The front half of a robot's flat roof has to come off without removing the water monitor that stands through it. Take the monitor's axis as datum.

- The monitor's round base is 250 mm across. The rear half of the roof begins at the axis.
- The next panel begins 685 mm ahead. The side panels begin 450 mm out.
- Two ribs below, 420 to 480 mm out, take M6 screws. Their threads are marked through your part.
- Units with 22 mm threaded necks: a cable gland 525 ahead on the centreline, a thermal camera 588 ahead on the centreline, a gas sensor 553 ahead and 382 left.
- A cable clip with an M6 screw: 385 ahead, 20 right.
- A sheet-metal hood is welded on over the camera.

It sees rain, spray and radiant heat. Forty a year.

The roof is flat here, so the cover is one laser-cut sheet of 3 mm DC01, with no bends. It measures 684 × 897 mm, which leaves narrow seams to its neighbours.

Its rear edge lies on the monitor's axis and has half of a 254 mm circle cut into it, 2 mm clear of the base. With its cables undone, the cover can therefore be raised a little and drawn forward, and the monitor stays where it is.

Eight screws hold it, four a side, 435 mm out and 20, 225, 445 and 657 mm ahead of the axis. Their holes are 7 mm. Since the ribs' threads are marked through them, they needn't allow for the hull's welding errors.

The three threaded necks share one hole size, 22.5 mm, and their nuts clamp on the plain sheet. The clip's hole is 6.6 mm.

CAD program (CadQuery, mm):

```python
"""Front roof cover. The monitor's axis stands at x = 385 (PAN_X), y = 0. Ahead is -x, left is -y, and the sheet's top lies at z = 1190."""

import cadquery as cq

SKIN = 3
CLEAR = {3: 3.4, 4: 4.5, 5: 5.5, 6: 6.6, 8: 9, 10: 11, 12: 13.5, 16: 18, 20: 22}
NECK_HOLE = 22.5
PANEL_HOLE = 7
SEAM = 450
ROOF = 1190
ROOF_FRONT = -300
GAS_SENSOR = (-168, -382)
LOOM_EXIT = (-140, 0)
THERMAL_X = -248
FLANGE_D = 250
PAN_X = 385
CLIP_REACH = 20
ROOF_CLIP_X = 0

SCREW_ROWS = (28, 240, 460, 665)  # along the roof, from its front
COVER_HALF = SEAM - 1.5
SCREW_IN = SEAM - 15
END_GAP = 0.5

# the roof parts at the monitor, so that either half comes off round it
result = (
    cq.Workplane("XY", origin=(0, 0, ROOF))
    .moveTo((ROOF_FRONT + PAN_X) / 2, 0)
    .rect(PAN_X - ROOF_FRONT - 2 * END_GAP, 2 * COVER_HALF)
    .extrude(-SKIN)
    .pushPoints([(ROOF_FRONT + x, y) for x in SCREW_ROWS for y in (-SCREW_IN, SCREW_IN)])
    .hole(PANEL_HOLE)
    .pushPoints([(PAN_X, 0)])
    .hole(FLANGE_D + 4)
    .pushPoints([GAS_SENSOR, LOOM_EXIT, (THERMAL_X + 45, 0)])
    .hole(NECK_HOLE)
    .pushPoints([(ROOF_CLIP_X, CLIP_REACH)])
    .hole(CLEAR[6])  # for the loom's clip
)
```
